- Carries the motor's torque into a robot joint's gear: 5.9 N m at peak, 2,500 rpm.
- Datum: the rear end face of the gear's input, 54 mm across; distances run rearward. Two 4 mm drive pins stand 4 mm out of that face on a 45 mm circle. The gear's fixed case begins 7 mm ahead of it.
- Magnet ring: 51 mm bore, 8 to 31 mm. Coil ends ahead of it, from 2.5 mm on, leave 66 mm free.
- Ball bearing: 45 mm bore, 40.5 to 47.5 mm.
- Brake disc hub: 44 mm bore, 49 to 58 mm.
- Encoder ring: 43 mm bore, 67.2 to 71.2 mm, with a 0.5 mm shim ahead of it.
- A tube of 32 mm, turning slowly, passes through. Its bearing, 37 mm outside, sits inside the shaft's rear end, 67.2 to 71.2 mm.
- All these but the tube go on from the rear.
- 200 a year.

As everything goes on from the rear, the diameters step down that way: 51, 45, 44 and 43 mm. A 54 mm collar stops the magnet ring, a 47 mm shoulder the bearing, and a small step the shim. The bearing's shoulder stands 1 mm high, as the rounded corner of a 45 x 58 x 7 mm bearing can take up 0.8 mm, which is all of a 46.6 mm shoulder; makers ask for at least 47 mm. The magnet ring still passes it.

At the front a 62 mm cup slides over the gear's input, 0.5 mm short of the fixed case. It ends 2.5 mm behind the datum, where the coil ends begin; only the 54 mm collar runs on inside their 66 mm. Two 4.1 mm holes in its floor take the drive pins: 5.9 / 0.045 = 131 N on each. Two M4 set screws through the cup's 4 mm wall only keep it from sliding off.

The bore is 35 mm, which leaves 1.5 mm round the slow tube. At the rear it opens to 37.02 mm for that tube's bearing, and the wall there is still 3 mm.

Quenched and tempered 42CrMo4 keeps the bearing and brake seats from wearing. All the seats are turned on one axis, which keeps the magnets and the encoder ring true.

CAD program (OpenSCAD, mm):

```openscad
// Large rotor shaft. Stepped hollow shaft: two pins drive its cup on the reducer's input, and set screws keep it on; rotor, bearing, brake disc and encoder ring go on from the rear.
//
// z points forward, against the brief's distances; the brief's datum lies at z = -41.5.

$fn = 192;
eps = 0.01;

SLIP = 0.02;
PRESS = 0.02;

depth = 32.5;
input_d = 54;
input_z = -41.5;
cup = 62;
cup_floor = 2.5;
grub = 4;
input_pcd = 45;
dog = [4, 10, 4];
stack = 23;
stack_z = -49.5;
rotor = 51;
back = [-80, -90];
bearing = [45, 58, 7];
brake = [91, 18, 68];
steady = [30, 37, 4];
press = 0.04;

SPIGOT = 2;
WAVE_T = 1;
RING_T = 4;
RING_GAP = 1.3;
SHIM_T = 0.5;
POSTS = [6, 9];

bearing_z = back[1] + WAVE_T;  // rear face of the rotor bearing
brake_z = back[1] - brake[1];
brake_seat = bearing[0] - 1;
ring_seat = bearing[0] - 2;
shaft_bore = steady[1] - 2;
dog_hole = [dog[0] + 0.1, dog[2] + 0.3];
encoder_z = brake_z - POSTS[0];  // front face of the encoder board
ring_z = encoder_z + RING_GAP;  // rear face of the motor's ring
shim_z = ring_z + RING_T + SHIM_T;  // the shaft's shoulder
DRILL_POINT = 0.3;  // in diameters

front = -depth - SPIGOT - 0.5;
grub_z = (input_z + front) / 2;

// The points of an outline; a third number chamfers that corner.
function bevelled(corners) = let (n = len(corners)) [
    for (k = [0 : n - 1])
        let (c = corners[k], p = [c[0], c[1]])
        each (len(c) == 2 ? [p] : [
            for (other = [corners[(k + n - 1) % n], corners[(k + 1) % n]])
                let (way = [other[0], other[1]] - p)
                p + c[2] * way / norm(way)
        ])
];

module rotor_shaft_outline() {
    floor_z = input_z - cup_floor;
    stack_end = stack_z - stack;
    bearing_front = bearing_z + bearing[2];
    hub_z = back[1] - 0.5;
    collar_r = rotor / 2 + 1.5;
    rotor_r = (rotor - 2 * SLIP) / 2;
    shoulder_r = bearing[0] / 2 + 1;  // the shoulder stands past the bearing's rounded corner
    journal_r = (bearing[0] + PRESS / 2) / 2;
    brake_r = (brake_seat + press) / 2;
    ring_r = (ring_seat - 2 * SLIP) / 2;
    steady_r = (steady[1] + SLIP) / 2;
    steady_z = ring_z + steady[2];
    input_r = (input_d + SLIP) / 2;

    polygon(bevelled([
        [shaft_bore / 2, steady_z], [steady_r, steady_z], [steady_r, ring_z, 0.3],
        [ring_r, ring_z, 0.3], [ring_r, shim_z], [brake_r, shim_z], [brake_r, hub_z],
        [journal_r, hub_z], [journal_r, bearing_front], [shoulder_r, bearing_front],
        [shoulder_r, stack_end], [rotor_r, stack_end, 0.3], [rotor_r, stack_z],
        [collar_r, stack_z], [collar_r, floor_z], [cup / 2, floor_z, 0.3], [cup / 2, front, 0.3],
        [input_r, front, 0.3], [input_r, input_z], [shaft_bore / 2, input_z, 0.3]
    ]));
}

module grub_hole() {
    length = (cup - input_d) / 2 + 1;
    translate([cup / 2 - length, 0, grub_z])
        rotate([0, 90, 0])
            cylinder(d = grub, h = length + eps);
}

// Blind hole with a drill point, down from z = 0
module pin_hole(d, depth) {
    rotate_extrude()
        polygon([[0, -depth - DRILL_POINT * d], [d / 2, -depth], [d / 2, eps], [0, eps]]);
}

difference() {
    rotate_extrude() rotor_shaft_outline();

    for (angle = [0, 90])
        rotate([0, 0, angle]) grub_hole();

    // Two of the six threads in the end of the reducer's input take the drive pins.
    for (angle = [135, 315])
        rotate([0, 0, angle])
            translate([input_pcd / 2, 0, input_z])
                pin_hole(dog_hole[0], dog_hole[1]);
}
```
